On an inflatable arm, two links meet in a cloth hinge with an air muscle on each side. At both ends of the hinge the seams of links, tapes and muscles all meet. We need a cover for that spot, to keep the seam ends from lifting or catching.

- Datum: the end of the hinge, 64 mm from the arm's axis, on top of a flat tape 8 mm wide that runs back along the first link from 7 mm. This tape is the only place to fix the cover.
- Its middle lies 6 mm back from the hinge. It crosses the arm at 118° to the arm's axis.
- One way, the surface is flat for 9 mm and then falls away at 110 mm radius, over one muscle. The other way, it is flat for 2 mm and then falls at 68 mm radius, over the other.
- It takes no planned share of the joint's load.
- Quantity: ten a year.

This is a wear cover, so it is 1 mm webbing, thicker than the cloth under it. It is 22 mm wide, so that it reaches nearly 6 mm past the end of the hinge, where the seam ends lie. Its sides are straight, because arms this short need no narrow ends to follow the muscles.

Nothing holds the ends down. The tape lies under only 10 mm of one arm and 3 mm of the other, so these end 15 mm and 8 mm from the middle, which leaves 5 mm loose at each end. Arms of 43 mm and 44 mm, well out over the muscles, would have 33 mm and 41 mm loose, which could themselves lift and catch. The corners are rounded to 5 mm. The end of the hinge lies 3 mm along the short arm and 5 mm across, so it is covered. But the tape begins 7 mm short of it, so the edge beyond it is loose too, up to 13 mm from the tape. Something pushed under that edge can still lift it.

Each arm curves only over its last 6 mm, at 110 mm radius over one muscle and at 68 mm over the other. It falls by less than 0.3 mm there, so the webbing needs no shaping.

The laser cuts the outline and seals the woven edge in the same pass, so no hem is needed. A hem would double the thickness at the ends.

The model, in CadQuery:

```python
"""Crossing band. Webbing over each end of the lift hinge, where all its seams meet.

The origin is the middle of its underside, 6 mm back from the end of the hinge. z points away from the arm's axis.
x runs along the band, at 118° from the way to the second link, over the extensor, which is the muscle inside the bend.
"""

import math

import cadquery as cq

WEBBING = 1
BAND_REACHES = (15, 8)  # from its middle, over the extensor and over the flexor: each ends 5 mm past the tape that holds it
BAND_WIDTH = 22
BAND_CORNER = 5
BAND_STEPS = ((9, (-4, 110)), (2, (-6, 68)))  # the same two ways; the outline trims them


def strip(steps, width, thickness):
    """A strip whose underside starts at the origin. The steps are a length, then (angle, inside radius) of a downward bend."""
    length, (angle, radius) = steps

    def bend(level, share):
        turned = math.radians(-angle * share)
        return (
            length + (radius + level) * math.sin(turned),
            (radius + level) * math.cos(turned) - radius,
        )

    return (
        cq.Workplane("XZ")
        .lineTo(length, 0)
        .threePointArc(bend(0, 0.5), bend(0, 1))
        .lineTo(*bend(thickness, 1))
        .threePointArc(bend(thickness, 0.5), (length, thickness))
        .lineTo(0, thickness)
        .close()
        .extrude(width / 2, both=True)
    )


outline = (
    cq.Workplane("XY")
    .box(sum(BAND_REACHES), BAND_WIDTH, 2 * BAND_WIDTH)
    .edges("|Z")
    .fillet(BAND_CORNER)
    .translate(((BAND_REACHES[0] - BAND_REACHES[1]) / 2, 0, 0))
)

over_extensor, over_flexor = (strip(steps, 2 * BAND_WIDTH, WEBBING) for steps in BAND_STEPS)
band = over_extensor.union(over_flexor.rotate((0, 0, 0), (0, 0, 1), 180)).intersect(outline)

result = band
```
